- The middle reduction in the wheel drive of a floor robot: takes 4:1 from the gear before it and drives the output gear at 3.75:1.
- Turns on a fixed 2 mm steel pin. Levels are measured along the pin from the gear case's back.
- Driven by a 12-tooth acetal pinion, module 0.6, profile shift +0.3, 18 mm away, level 5.5 to 9.5.
- Drives a 45-tooth acetal gear, module 0.8, shift −0.3, 22.8 mm away, level 10 to 15.
- Bosses at levels 5.8 and 15.2 limit it endways. The preceding gear's large wheel ends at level 5.5.
- Peak torque at the robot's wheel is 0.8 N·m, at about 300 rpm here in normal running.
- Greased, closed case.
- 200,000 a year.

The ratios call for a 48-tooth wheel and a 12-tooth pinion, moulded as one piece so that no joint has to carry the torque. The worst tooth load is on the pinion: 0.8 N·m over the output gear's 18 mm pitch radius, or 44 N. The wheel sees 15 N.

Both neighbours are acetal, so this gear is PA6; unlike plastics wear each other less. Injection moulding forms both sets of teeth in one shot.

Twelve teeth at 20° would be undercut without a profile shift of about 0.30, so the pinion has +0.3. The wheel has −0.3 to match its partner and keep the standard centre distance.

The pinion is 5.5 mm long and covers the full 5 mm face of the output gear. The wheel is 3.5 mm wide, with a recess that leaves a 1.6 mm web and a 1.6 mm rim under the teeth, so these two cool evenly and help it stay round. The hub does not: it is 5 mm thick from bore to recess and cools last. The mould must be gated at the hub and held under pressure until the hub sets, or it may sink or hold voids beneath the pinion. The bore is 2.15 mm, free on the pin.

The part in CadQuery (millimetres):

```python
"""Second gear."""

from math import acos, cos, degrees, pi, radians, sin, tan
import cadquery as cq

THIN = 1.6


def polar(radius, angle):
    return radius * cos(radians(angle)), radius * sin(radians(angle))


WHEEL_STAGES = [(0.5, 12, 48), (0.6, 12, 48), (0.8, 12, 45)]  # module, pinion, wheel
SHIFT, BACKLASH = 0.3, 0.12
LEVELS = [(2.5, 5.5), (6, 9.5), (10, 15)]
GEAR_PIN = 2


def teeth(module, count, shift, pinion, z0, z1):
    """Involute spur teeth at 20 degrees. A pinion has a tooth toward -X, a wheel a gap toward +X."""
    pitch, angle = module * count / 2, radians(20)
    base, tip, root = pitch * cos(angle), pitch + module * (1 + shift), pitch - module * (1.25 - shift)
    involute = lambda a: tan(a) - a
    half = lambda r: degrees((pi / 2 + 2 * shift * tan(angle) - BACKLASH) / count + involute(angle) - involute(acos(min(base / r, 1))))
    middle = (base + tip) / 2
    outline = cq.Workplane("XY", origin=(0, 0, z0))
    for k in range(count):
        a = (180 if pinion else 180 / count) + 360 * k / count
        start = polar(root, a - half(base))
        outline = outline.lineTo(*start) if k else outline.moveTo(*start)
        outline = (
            outline.lineTo(*polar(base, a - half(base)))
            .threePointArc(polar(middle, a - half(middle)), polar(tip, a - half(tip)))
            .lineTo(*polar(tip, a + half(tip)))
            .threePointArc(polar(middle, a + half(middle)), polar(base, a + half(base)))
            .lineTo(*polar(root, a + half(base)))
        )
    return outline.close().extrude(z1 - z0)


def cluster(driven, driving, low, high, shift=SHIFT):
    """A wheel with the next stage's pinion on it, running on a pin."""
    root, hub = driven[0] * (driven[2] / 2 - 1.25 - SHIFT), driving[0] * (driving[1] / 2 + 1.6)
    recess = (
        cq.Workplane("XZ")
        .polyline([(hub, low[1]), (hub + 0.1, low[0] + THIN), (root - 1.7, low[0] + THIN), (root - 1.6, low[1])])
        .close()
        .revolve(360, (0, 0, 0), (0, 1, 0))
    )
    return (
        teeth(driven[0], driven[2], -SHIFT, False, *low)
        .cut(recess)
        .union(teeth(driving[0], driving[1], shift, True, low[1], high[1]))
        .faces(">Z")
        .workplane(origin=(0, 0, high[1]))
        .hole(GEAR_PIN + 0.15)
    )


result = cluster(*WHEEL_STAGES[1:], *LEVELS[1:])
```
